On a palletizer's lifting carriage a small upright plate holds the moving end of a cable chain, and someone servicing the machine may push the chain towards the column with about 200 N. The plate stands out 60 mm from the outer face of the carriage's 6.35 mm steel cheek; its back is 83 mm from the cheek's rear edge, its top is 6 mm below the cheek's top edge, and the chain's centre line lies 30 mm out from the cheek. Design the piece that backs this plate up. One goes on each machine, 60 a year.

The push acts 30 mm out from the cheek and tries to bend the plate backwards about its inner edge. A bar behind the plate takes that push in compression and passes it along the cheek.

I make it a flat rectangle, 83 mm long and 30 mm wide. It fills the length from the cheek's rear edge to the plate, and its outer edge reaches the chain's centre line. The long edge gives 83 mm of seam for welding to the cheek.

The top lies flush with the cheek's top edge. At 9.53 mm thick it reaches 3.5 mm below the top of the plate, so the two meet over 30 × 3.5 mm. The push presses there with about 2 MPa. A 6.35 mm bar in the same place would barely touch the plate.

It is laser-cut from mild steel, like any small bracket, with no holes or bends.

The model, in FreeCAD:

```python
"""Track ledge."""

import FreeCAD as App
import Part
from FreeCAD import Vector

T6 = 6.35
T10 = 9.53
CHEEK_X = 200
TRACK_R = 100
TRACK_H = 35
TRACK_X = 207
LEDGE_W = 30
TRACK_BACK = TRACK_X + TRACK_R - TRACK_H / 2 - T6


def block(x, y, z):
    """A box between two values on each axis."""
    return Part.makeBox(x[1] - x[0], y[1] - y[0], z[1] - z[0], Vector(x[0], y[0], z[0]))


def make_track_ledge():
    """Braces the cable chain's plate on the cheek, whose rear edge is at x = 200, outer face at y = 0 and top edge at z = 0."""
    return block((CHEEK_X, TRACK_BACK), (-LEDGE_W, 0), (-T10, 0))


result = make_track_ledge()
Part.show(result)
```
